Three motors in each robot vacuum, two for the wheels and one for the brush roller, drive plastic gears through the same small pinion. That makes 900,000 a year.

The shaft is 2.3 mm thick. From 2.4 to 7.4 mm beyond the motor's face it has a straight knurl, 2.35 mm over the crests, and there it ends. The mating wheels have module 0.5, a 20° pressure angle and a profile shift of -0.3. They have 50 teeth at 15.5 mm centres or 32 teeth at 11 mm, and lie from 2.8 to 6.3 mm. Screw heads beside the shaft leave a radius of 5.5 mm free.

Peak torque is 20 mNm, top speed 12,700 rpm. The shaft gets warm and the gears are greased.

Both centre distances give the same tooth count: 2 × 15.5/0.5 − 50 = 12, and 2 × 11/0.5 − 32 = 12. So one pinion serves all three motors.

With so few teeth the profile is shifted by +0.3. That avoids undercut and balances the wheels' -0.3, so the centres stay standard. The tip circle is 7.3 mm, well inside the screw heads.

Free-cutting brass C360 is turned, drilled, reamed and parted from bar, then hobbed. On a warm shaft a pressed plastic pinion would creep and slip; brass keeps its grip. The bore is reamed to 2.3 mm and pressed over the knurl, with 1.4 mm of metal left under the tooth roots.

It is 5 mm long, the length of the knurl, and overlaps the wheel's face at both ends. At 20 mNm a tooth carries 20/3 = 6.7 N, about 13 MPa at its root.

The model, in build123d:

```python
"""Motor pinion. Its end nearest the motor is at z = 0, which lies 2.4 mm beyond the motor's face."""

import math
from functools import cache
from typing import NamedTuple
from build123d import *

def polar(r, angle, centre=(0, 0)):
    return centre[0] + r * math.cos(math.radians(angle)), centre[1] + r * math.sin(math.radians(angle))


class Motor(NamedTuple):
    d: float
    length: float
    shaft: float
    boss: float
    pitch: float  # of the two tapped holes in its face
    thread: float

    def holes(self):
        return [(0, self.pitch / 2), (0, -self.pitch / 2)]


FRAME_360 = Motor(27.7, 32.6, 2.3, 10, 16, 2.5)
BIG_STAGES = ((0.5, 12, 50), (0.6, 14, 54), (0.8, 13, 47))
SHIFT, BACKLASH = 0.3, 0.16  # in modules
PINION_L = 5


def disc(d, *centres):
    return Sketch([Face(Wire.make_circle(d / 2, Plane((*c, 0)))) for c in centres or [(0, 0)]])


def outline(*steps):
    """A closed outline: a point is reached by a line, a pair of points by an arc through the first."""
    edges, here = [], steps[0]
    for step in (*steps[1:], steps[0]):
        curved = isinstance(step[0], tuple)
        there = step[1] if curved else step
        if math.dist(here, there) > 1e-6:
            edges.append(Edge.make_three_point_arc(here, *step) if curved else Edge.make_line(here, there))
        here = there
    return Face(Wire(edges))


def faces_of(sketch):
    return [f for s in sketch for f in faces_of(s)] if isinstance(sketch, (list, tuple)) else list(sketch.faces())


def involute(module, count, shift, phase=0):
    """A spur gear of 20 degrees with a tooth at the angle phase."""
    pressure, pitch_r = math.radians(20), module * count / 2
    base_r, tip_r, root_r = pitch_r * math.cos(pressure), pitch_r + module * (1 + shift), pitch_r - module * (1.25 - shift)
    roll = lambda a: math.tan(a) - a
    half = lambda r: math.degrees((math.pi / 2 + 2 * shift * math.tan(pressure) - BACKLASH / 2) / count + roll(pressure) - roll(math.acos(min(base_r / r, 1))))
    foot_r = base_r if base_r > root_r + 0.1 else root_r
    mid_r, steps = 0.55 * foot_r + 0.45 * tip_r, []
    for k in range(count):
        at = lambda r, side, a=phase + 360 * k / count: polar(r, a + side * half(r))
        steps += [at(root_r, -1), at(foot_r, -1), (at(mid_r, -1), at(tip_r, -1)), at(tip_r, 1), (at(mid_r, 1), at(foot_r, 1)), at(root_r, 1)]
    return outline(*steps)


def prism(sketch, z0, z1, draft=0.0, on=Plane.XY):
    """The sketch drawn from z0 to z1 over the plane, narrowing on its way by the draft."""
    solids = []
    for face in faces_of(sketch):
        solid = Solid.extrude(Pos(Z=z0) * face, (0, 0, z1 - z0))
        if draft:
            walls = [f for f in solid.faces() if abs(f.normal_at().Z) < 0.5]
            solid = solid.draft(walls, Plane((0, 0, z0), z_dir=(0, 0, z1 - z0)), draft)
        solids.append(on.location * solid)
    return solids[0] if len(solids) == 1 else solids


def pad(sketch, z0, z1, draft=0.0, on=Plane.XY):
    add(prism(sketch, z0, z1, draft, on))


def pocket(sketch, z0, z1, draft=0.0, on=Plane.XY):
    add(prism(sketch, z0, z1, draft, on), mode=Mode.SUBTRACT)


def motor_pinion(motor):
    module, count, _ = BIG_STAGES[0]
    with BuildPart() as pinion:
        pad(involute(module, count, SHIFT), 0, PINION_L)
        pocket(disc(motor.shaft), 0, PINION_L)
    return pinion.part


@cache
def make_motor_pinion():
    return motor_pinion(FRAME_360)


result = make_motor_pinion()
```
